On top of a gantry robot's beam, an energy chain rolls out and back as the carriage travels. It needs a channel to lie in. Two equal channels, end to end, cover 4,100 mm.

Requirements for one channel, measured from its end:
- It rests on three bearers, each 40 mm long and 200 mm wide, centred at 40, 1,025 and 2,010 mm. Each has two M6 threads, 65 mm either side of the centre line.
- The same threads hold the chain's fixed bracket in one channel and a supply socket in the other, on top of the floor.
- The chain is 180 mm wide and 64 mm high. It must be guided sideways without rubbing.
- Chain and cables load it with up to 100 N/m.
- Hands and cables touch the edges during fitting.
- Coolant mist; 120 a year.

This is a long, lightly loaded channel with a constant section, so I fold it from one laser-cut sheet of 2.5 mm S235: two bends, no welds.

Outside it is 200 mm wide, which matches the bearers. That leaves 195 mm inside and 7.5 mm on each side of the chain. The sides stand 55 mm high, enough to guide the 64 mm chain over most of its height while its top stays free. They also stiffen the floor: between bearers 985 mm apart, 100 N/m bends the section by about 0.03 mm.

Length is 2,050 mm, half the run. Six 6.6 mm holes repeat the bearers' pattern, so the screws of bracket or socket pass through the floor and clamp it as well. The end and top edges are broken by 0.25 mm to spare cable jackets and fingers and to hold paint.

The part in CadQuery (millimetres):

```python
"""Trough."""

import cadquery as cq

CLEAR = {3: 3.4, 4: 4.5, 5: 5.5, 6: 6.6, 8: 9, 10: 11, 12: 13.5, 16: 17.5, 20: 22, 24: 25}
EDGE_BREAK = 0.25  # on the trough's end and top edges

TROUGH_L = 2050
TROUGH_W = 200
TROUGH_H = 55
TROUGH_T = 2.5
BEARER_X = (40, TROUGH_L / 2, TROUGH_L - 40)
CHAIN_AT = [(0, -65), (0, 65)]

inside = (
    cq.Workplane("XY", origin=(0, 0, TROUGH_T))
    .box(TROUGH_L, TROUGH_W - 2 * TROUGH_T, TROUGH_H, centered=(False, True, False))
    .edges("|X and <Z")
    .fillet(TROUGH_T)
)

trough = (
    cq.Workplane("XY")
    .box(TROUGH_L, TROUGH_W, TROUGH_H, centered=(False, True, False))
    .edges("|X and <Z")
    .fillet(2 * TROUGH_T)
    .cut(inside)
)
trough = trough.faces("|X or >Z").edges().chamfer(EDGE_BREAK)

chain_holes = (
    cq.Workplane("XY")
    .pushPoints([(bearer + x, y) for bearer in BEARER_X for x, y in CHAIN_AT])
    .circle(CLEAR[6] / 2)
    .extrude(TROUGH_T)
)

result = trough.cut(chain_holes)
```
